Two side channels make the plinth of a floor-standing switch cabinet. This tie joins their tops, once at the front and once at the rear, and keeps them square.

- The channels' top flanges are 2 mm thick, with their free edges 500 mm apart and their upper faces 100 mm above the floor. The cabinet's floor lies flat across flanges and tie.
- A cover lies flat against the plinth's end, so nothing may stand out beyond the channels' ends.
- At the rear, nuts under the cabinet's floor begin 31.9 mm inward from that end and hang 2 mm down.
- With the covers off, fork tines up to 65 mm thick must pass underneath.
- Lifting load: half of a 100 kg cabinet, 490 N, on two tines centred 100 mm from the tie's ends.
- Indoor air, -20 to +50 °C.
- Yearly need: 1,000.

An angle suits this tie: one leg lies level with the flanges and under the cabinet's floor, and the other hangs behind the cover and gives depth against bending. It is 2 mm DC01, laser cut and folded once, so its level leg matches the 2 mm flange edges that it is welded to. At 500 mm long it fits between them.

Both legs are 30 mm. The level one ends about 2 mm before the nuts under the cabinet's floor. The hanging one leaves 70 mm above the ground for the tines.

When the cabinet is lifted, each tine pushes up with 245 N, 100 mm from an end. The section modulus is about 470 mm³, so the stress is 245 × 100 / 470 = 52 MPa, low for this steel.

There are no holes, because the covers are screwed to the channels. The angle is powder coated with the plinth after welding.

The model, in OpenSCAD:

```openscad
// Plinth angle. Origin: the outer edge; the legs point to +y and down

$fn = 96;

WIDTH = 600;
PLINTH_T = 2;
PLINTH_FLANGE = 50;
ANGLE_LEG = 30;

// Points of an arc around centre, from angle a to angle b
function arc(centre, r, a, b) =
    let (steps = ceil($fn * abs(b - a) / 360))
    [for (i = [0 : steps]) let (w = a + (b - a) * i / steps) centre + r * [cos(w), sin(w)]];

// Section of an angle of sheet t thick, its bend with an inside radius of t
module folded(leg, t) {
    centre = [2 * t, -2 * t];
    polygon(concat(
        [[0, -leg]],
        arc(centre, 2 * t, 180, 90),
        [[leg, 0], [leg, -t]],
        arc(centre, t, 90, 180),
        [[t, -leg]]
    ));
}

// Extrudes a section along x, evenly to both sides of the origin
module run(length) {
    rotate([90, 0, 90])
        linear_extrude(height = length, center = true)
            children();
}

run(WIDTH - 2 * PLINTH_FLANGE)
    folded(ANGLE_LEG, PLINTH_T);
```
